- Job: shut the rear end of the square tube in which a track tensioner's shank slides, and tie that tube to the track beam's two side plates.
- Datum: the tube's centre line. The tube is 50.8 mm square with 4.76 mm walls, and stands on the beam's flat top, 25.4 mm below the datum.
- The side plates' inner faces are 65 mm to each side. Their upper edges are 58 mm above the beam's top here.
- The tensioner pushes with 4,000 N on a line 42 mm off its screw. Over 120 mm of shank this loads the tube near its end with about 1,400 N, up or down.
- Mud must stay out, but air must pass when the shank moves.
- 800 a year. The beam is coated after assembly.

A single flat plate does both jobs. It is 130 mm wide, to reach from side plate to side plate, and its lower edge rests on the beam's top.

It is 48 mm high. That covers the tube's 41 mm bore, leaves a 2.8 mm step under the tube's upper face for a weld, and stays 10 mm below the side plates' edges.

I take 4.76 mm S235, the same thickness as the tube wall, so that both sides of the weld heat alike. Even without help from the beam's top, the plate holds: 1,400 N × 130 / 4 = 45.5 N m on 1,830 mm³ is 25 MPa.

A 6 mm hole on the tube's axis lets air through. The laser cuts outline and hole in one go, with the upper corners rounded to 4 mm.

CAD program (OpenSCAD, mm):

```openscad
// Guide end. About the guide tube, which it shuts but for a vent; it spans the beam from cheek to cheek

$fn = 96;

vent_d = 6;
plate5 = 4.76;
beam_half = 65;
guide_tube = 50.8;
guide_end_h = 48;
corner_r = 4;
eps = 0.01;

foot = -guide_tube / 2;

// Square corners at the foot, rounded ones at the top.
module outline() {
    hull() {
        translate([-beam_half, foot])
            square([2 * beam_half, guide_end_h - corner_r]);
        for (side = [-1, 1])
            translate([side * (beam_half - corner_r), foot + guide_end_h - corner_r])
                circle(r = corner_r);
    }
}

difference() {
    linear_extrude(height = plate5)
        outline();
    translate([0, 0, -eps])
        cylinder(d = vent_d, h = plate5 + 2 * eps);
}
```
